Rain and brief flooding must not get past a socket's flange into the cabinet behind it. The gasket fills that joint and has to stay on the flange while the installer handles it.

Requirements, in mm:
- The flange is 120 square with 9 corner radii. Its outer wall, 2.6 wide, presses on the gasket. So does a boss of radius 5.6 round each screw hole, which ends level with the wall.
- Hard feet hold the flange 2.9 off the panel. They are arcs from radius 4.2 to 5.6 round each screw, in two halves with 3 wide gaps between.
- Four M6 screws on a 100 square pass through 6.4 holes in the flange. Water can follow them down to the gasket.
- The panel has a 95 round cut-out, which must stay open.
- Outdoor use, at a yearly 10,000.

Two leak paths need closing: under the flange's edge and down the four screws. One compression-moulded piece in EPDM, which stands weather, does both.

The sheet is 3.5 mm thick and is squeezed to 2.9, or 17%. Under the flange's wall it has a bead 0.6 mm high, where the squeeze is 1.2 of 4.1 mm, or 29%. The pressure is therefore highest along one closed line round the edge.

That line runs outside the screws, so each screw has its own grommet. Its bore is 5 mm, tight on an M6 thread, and a raised crest presses on the panel. Two 3 mm webs tie the grommet to the sheet through the gaps between the feet.

A rim 1.7 mm high, 119.2 mm inside, stretches over the 120 mm flange and holds the gasket there. The middle opens to 102.4 mm, clear of the cut-out.

CAD program (FreeCAD, mm):

```python
"""Gasket."""

import FreeCAD as App
import Part
from FreeCAD import Vector

O_RING_BORE = 102
SPIGOT_R = O_RING_BORE / 2
FLANGE_SIDE = 120
FLANGE_CORNER = 9
FLANGE_WALL = 2.6
MOUNT_PITCH = 100
MOUNT_BOSS_R = 5.6
GASKET_RIM, GASKET_RIM_HEIGHT, GASKET_THICK = 2.5, 1.7, 3.5
GASKET_STRETCH = 0.8
GASKET_BEAD = 0.6
GROMMET_R, GROMMET_BORE, GROMMET_WEB = 4.2, 5, 3  # the bore closes into the root of an M6 thread
CUP_R = SPIGOT_R + 0.2

back, crest = -GASKET_THICK, -GASKET_THICK - GASKET_BEAD
mounts = [Vector(x, y, 0) for x in (-MOUNT_PITCH / 2, MOUNT_PITCH / 2) for y in (-MOUNT_PITCH / 2, MOUNT_PITCH / 2)]


def rounded_square(side, corner, z):
    """A centred square wire with rounded corners at a level."""
    c = side / 2 - corner
    arcs = [
        Part.makeCircle(corner, Vector(x, y, z), Vector(0, 0, 1), start, start + 90)
        for x, y, start in ((c, c, 0), (-c, c, 90), (-c, -c, 180), (c, -c, 270))
    ]
    edges = []
    for arc, following in zip(arcs, arcs[1:] + arcs[:1]):
        edges += [arc, Part.makeLine(arc.Vertexes[-1].Point, following.Vertexes[0].Point)]
    return Part.Wire(edges)


def plate(side, corner, z, height):
    return Part.Face(rounded_square(side, corner, z)).extrude(Vector(0, 0, height))


def profile(*points):
    """A half section of (radius, level) corners."""
    corners = [Vector(r, 0, z) for r, z in points]
    return Part.Face(Part.makePolygon(corners + corners[:1]))


def turned(*points):
    return profile(*points).revolve(Vector(0, 0, 0), Vector(0, 0, 1), 360)


def feet(grip=0):
    """Two arcs round each mounting screw pass through the gasket, stop on the panel and set the squeeze"""
    base = Vector(0, 0, back)
    arcs = Part.makeCylinder(MOUNT_BOSS_R - grip, GASKET_THICK, base)
    arcs = arcs.cut(Part.makeCylinder(GROMMET_R + grip, GASKET_THICK, base))
    web = Part.makeBox(3 * MOUNT_BOSS_R, GROMMET_WEB, GASKET_THICK, Vector(-1.5 * MOUNT_BOSS_R, -GROMMET_WEB / 2, back))
    arcs = arcs.cut(web)
    return [arcs.translated(p) for p in mounts]


# flattened on the panel, under the flange's wall
bead_sides = []
for inset, slope in (0, GASKET_BEAD), (FLANGE_WALL, -GASKET_BEAD):
    root = rounded_square(FLANGE_SIDE - 2 * inset, FLANGE_CORNER - inset, back)
    tip = rounded_square(FLANGE_SIDE - 2 * (inset + slope), FLANGE_CORNER - inset - slope, crest)
    bead_sides.append(Part.makeLoft([root, tip], True, True))
bead = bead_sides[0].cut(bead_sides[1])

gasket = plate(FLANGE_SIDE + 2 * GASKET_RIM, FLANGE_CORNER + GASKET_RIM, back, GASKET_THICK + GASKET_RIM_HEIGHT)
gasket = gasket.makeFillet(0.8, [e for e in gasket.Edges if e.CenterOfMass.z > GASKET_RIM_HEIGHT - 0.01])
# the rim is stretched over the flange
gasket = gasket.cut(plate(FLANGE_SIDE - GASKET_STRETCH, FLANGE_CORNER - GASKET_STRETCH / 2, 0, GASKET_RIM_HEIGHT + 1))
gasket = gasket.cut(Part.makeCylinder(CUP_R, GASKET_THICK + 2, Vector(0, 0, back - 1)))
for arcs in feet(grip=0.1):
    gasket = gasket.cut(arcs)

# each boss squeezes a grommet onto its screw and the panel
grommet = turned((GROMMET_BORE / 2 + 0.2, back), (GROMMET_R - 0.1, back), (GROMMET_R - 0.4, crest), (GROMMET_R - 0.8, crest))
gasket = gasket.multiFuse([bead] + [grommet.translated(p) for p in mounts])
bore = Part.makeCylinder(GROMMET_BORE / 2, GASKET_THICK + GASKET_BEAD + 2, Vector(0, 0, crest - 1))
for p in mounts:
    gasket = gasket.cut(bore.translated(p))

result = gasket.removeSplitter()
Part.show(result)
```
